At each end of a servo rotor we need a ring that closes the magnet core and gives the balancing machine somewhere to add weight. That is two a motor, 80,000 a year.

The ring is pressed on the shaft, 32.04 mm js6, right against the core. The core is 73.4 mm across; the magnets on it reach 82.4 mm and are magnetised radially, so nothing at their ends should lead flux from pole to pole. The rotor turns in an 84 mm bore at up to 3000 rpm. Fixed parts begin 4.5 mm from the core at the front and 5 mm at the rear. The rotor gets to about 105 °C, and the ring must still be tight then.

Ordinary steel across the magnets' ends would short part of their flux, so the ring is 304 stainless, which is practically non-magnetic. It is blanked and pierced from 3 mm sheet; that leaves 1.5 mm to the fixed parts in front and 2 mm behind.

At 80 mm across it covers most of the magnets' height and stops them from creeping out, yet stays 2 mm inside the bore all round. Ten 5 mm holes on a 62 mm circle take balancing putty, so weight can be added every 36° without drilling into the core.

A punched bore is too rough for a press fit that has to last. I bore it to 31.99 mm JS7, 0.05 mm under the shaft and still about 0.03 mm with both tolerances against it. Stainless grows more than the shaft, by about 0.015 mm at 105 °C, so some grip remains. A 0.5 mm chamfer leads it on.

The part in FreeCAD (millimetres):

```python
"""Balance ring. Closes the stack; its holes take the balancing putty."""

import FreeCAD as App
import Part
from FreeCAD import Vector

LEAD_IN = 0.5
POLES = 10
CORE_SEAT = 32
CORE_FIT = 0.04
BALANCE_D, BALANCE_T, BALANCE_PCD, BALANCE_HOLE, BALANCE_FIT = 80, 3, 62, 5, 0.05
BALANCE_BORE = CORE_SEAT + CORE_FIT - BALANCE_FIT


def ring(bore, outside, length):
    return Part.makeCylinder(outside / 2, length).cut(Part.makeCylinder(bore / 2, length))


part = ring(BALANCE_BORE, BALANCE_D, BALANCE_T)
bore_rim = [
    e for e in part.Edges
    if isinstance(e.Curve, Part.Circle)
    and abs(e.Curve.Radius - BALANCE_BORE / 2) < 1e-4
    and abs(e.Curve.Center.z - BALANCE_T) < 1e-4
]
part = part.makeChamfer(LEAD_IN, bore_rim)

hole = Part.makeCylinder(BALANCE_HOLE / 2, BALANCE_T + 2, Vector(BALANCE_PCD / 2, 0, -1))
holes = [hole.rotated(Vector(0, 0, 0), Vector(0, 0, 1), i * 360 / POLES) for i in range(POLES)]
part = part.cut(holes)

result = part
Part.show(result)
```
